This is the turning head of a quadcopter's outrunner motor: it joins shaft, magnet ring and propeller. Heights in mm are from the motor's mounting face.

- Steel ring: 35 mm outside, 31.6 mm bore held to ±0.0125, from 7.5 to 22.5. It must stay tight on this part at -10 °C.
- Fourteen magnets are glued inside the ring, evenly spaced. Each spans 21 degrees, and their tops are at 20.5.
- The fixed coils reach up to 22.4 and need cooling air. Their core is 28 mm across and ends at 20.5.
- Shaft: a ground seat of 5.53 mm from 23 to 26.5, above a 6.8 mm collar.
- Propeller: a nylon hub, 16 mm across and flat but for nine 2.6 mm pockets 5.4 mm off the axis, lands at 27 and is clamped by an M5 nut. It must not slip.
- 0.35 N m, 25 N of thrust, 13,700 rpm.
- 20,000 a year.

Runout is what shakes a rotor at 13,700 rpm, so I turn the shaft bore and the ring's spigot in one chucking, from 7075-T6.

The spigot is 31.64 mm, also held to ±0.0125, so at worst it is 0.015 mm tight. Cooling by 30 K takes 31.6 x 11e-6 x 30 = 0.010 mm of that and leaves 0.005 mm; the torque that this still carries is to be tested.

The spigot's lower 2.5 mm is milled into a comb of fourteen teeth, with gaps of 21.4 degrees. They space the magnets while the glue sets, which saves a jig.

Ten windows open the top for air. The spokes between them are 1.6 mm wide and deepen from about 1.5 mm at the rim to 3.3 mm near the hub. The underside, at 23, clears the coils by 0.6 mm.

The 5.5 mm bore presses 0.03 mm onto the shaft. Eighteen radial vees, 0.3 mm deep, bite into the nylon hub.

The model, in FreeCAD:

```python
"""Bell."""

import math
import FreeCAD as App
import Part
from FreeCAD import Vector

STATOR_H = 12
STATOR_Z = 8.5
STATOR_TOP = STATOR_Z + STATOR_H
POLES = 14
MAGNET_SPAN = 21
BELL_D = 35
RING_BORE = 31.6
RING_Z = 7.5
RING_H = 15
BELL_EDGE = 0.5
RING_TOP = RING_Z + RING_H
SPIGOT_BORE, BELL_UNDER, RIM_TOP, RIM_D, CONE_TOP, SEAT_D, SEAT_Z = 30, 23, 24.2, 32, 26.5, 14, 27
SPOKES, SPOKE_W, WINDOW_IN, WINDOW_OUT, WINDOW_R = 10, 1.6, 8.2, 14.7, 1.2
HUB_BORE = 5.5
SPIGOT_D = RING_BORE + 0.04  # the press fit centres the flux ring
COMB_H, COMB_SPAN = 2.5, MAGNET_SPAN + 0.4  # the spigot ends in a comb, whose teeth stand between the magnets
COMB_Z = STATOR_TOP - COMB_H
SERRATIONS, SERRATION_DEPTH = 18, 0.3  # radial vees in the seat grip the propeller's hub
LEAD_IN = 0.3


def polar(angle, along, across=0):
    """A point as x and y: so far out from the axis at this angle, and so far across to the left."""
    a = math.radians(angle)
    return along * math.cos(a) - across * math.sin(a), along * math.sin(a) + across * math.cos(a)


def outline(points):
    """A face from its corners."""
    return Part.Face(Part.makePolygon(points + points[:1]))


def turned(profile):
    """A solid of revolution about Z, from radius and height."""
    face = outline([Vector(r, 0, z) for r, z in profile])
    return face.revolve(Vector(0, 0, 0), Vector(0, 0, 1), 360)


def cut_around(shape, tool, count):
    """Cut the tool from the shape at equal steps around Z."""
    for i in range(count):
        shape = shape.cut(tool.rotated(Vector(0, 0, 0), Vector(0, 0, 1), i * 360 / count))
    return shape


def bell_window():
    """The opening between two spokes, with rounded corners."""
    (xi, yi), (xo, yo) = [polar(180 / SPOKES, math.sqrt(r**2 - (SPOKE_W / 2)**2), -SPOKE_W / 2)
                          for r in (WINDOW_IN, WINDOW_OUT)]
    z = BELL_UNDER
    inner_low, inner_high = Vector(xi, -yi, z), Vector(xi, yi, z)
    outer_low, outer_high = Vector(xo, -yo, z), Vector(xo, yo, z)
    wire = Part.Wire([
        Part.LineSegment(inner_low, outer_low).toShape(),
        Part.Arc(outer_low, Vector(WINDOW_OUT, 0, z), outer_high).toShape(),
        Part.LineSegment(outer_high, inner_high).toShape(),
        Part.Arc(inner_high, Vector(WINDOW_IN, 0, z), inner_low).toShape(),
    ])
    window = Part.Face(wire).extrude(Vector(0, 0, SEAT_Z - BELL_UNDER))
    return window.makeFillet(WINDOW_R, [e for e in window.Edges if e.BoundBox.ZLength > 1])


def comb_gap():
    """The room for one magnet between two teeth of the comb; it runs out on both sides of the spigot."""
    half = [polar(COMB_SPAN / 2, r) for r in (SPIGOT_BORE / 2 - 2.5, SPIGOT_D / 2 + 3)]
    corners = half + [(x, -y) for x, y in reversed(half)]
    return outline([Vector(x, y, COMB_Z) for x, y in corners]).extrude(Vector(0, 0, COMB_H))


bore, spigot = HUB_BORE / 2, SPIGOT_D / 2
vee_z = SEAT_Z + SERRATION_DEPTH
vee = outline([
    Vector(0, 2 * SERRATION_DEPTH, vee_z),
    Vector(0, 0, vee_z + 2 * SERRATION_DEPTH),
    Vector(0, -2 * SERRATION_DEPTH, vee_z),
    Vector(0, 0, vee_z - 2 * SERRATION_DEPTH),
]).extrude(Vector(SEAT_D / 2 + 1, 0, 0))

bell = turned([(bore, BELL_UNDER + LEAD_IN), (bore + LEAD_IN, BELL_UNDER), (SPIGOT_BORE / 2, BELL_UNDER), (SPIGOT_BORE / 2, COMB_Z), (spigot - LEAD_IN, COMB_Z),
               (spigot, COMB_Z + LEAD_IN), (spigot, RING_TOP), (BELL_D / 2, RING_TOP), (BELL_D / 2, RIM_TOP - BELL_EDGE), (BELL_D / 2 - BELL_EDGE, RIM_TOP),
               (RIM_D / 2, RIM_TOP), (SEAT_D / 2 + SEAT_Z - CONE_TOP, CONE_TOP), (SEAT_D / 2, SEAT_Z), (bore, SEAT_Z)])
bell = cut_around(bell, bell_window(), SPOKES)
bell = cut_around(bell, comb_gap(), POLES)
bell = cut_around(bell, vee, SERRATIONS)

result = bell.removeSplitter()
Part.show(result)
```
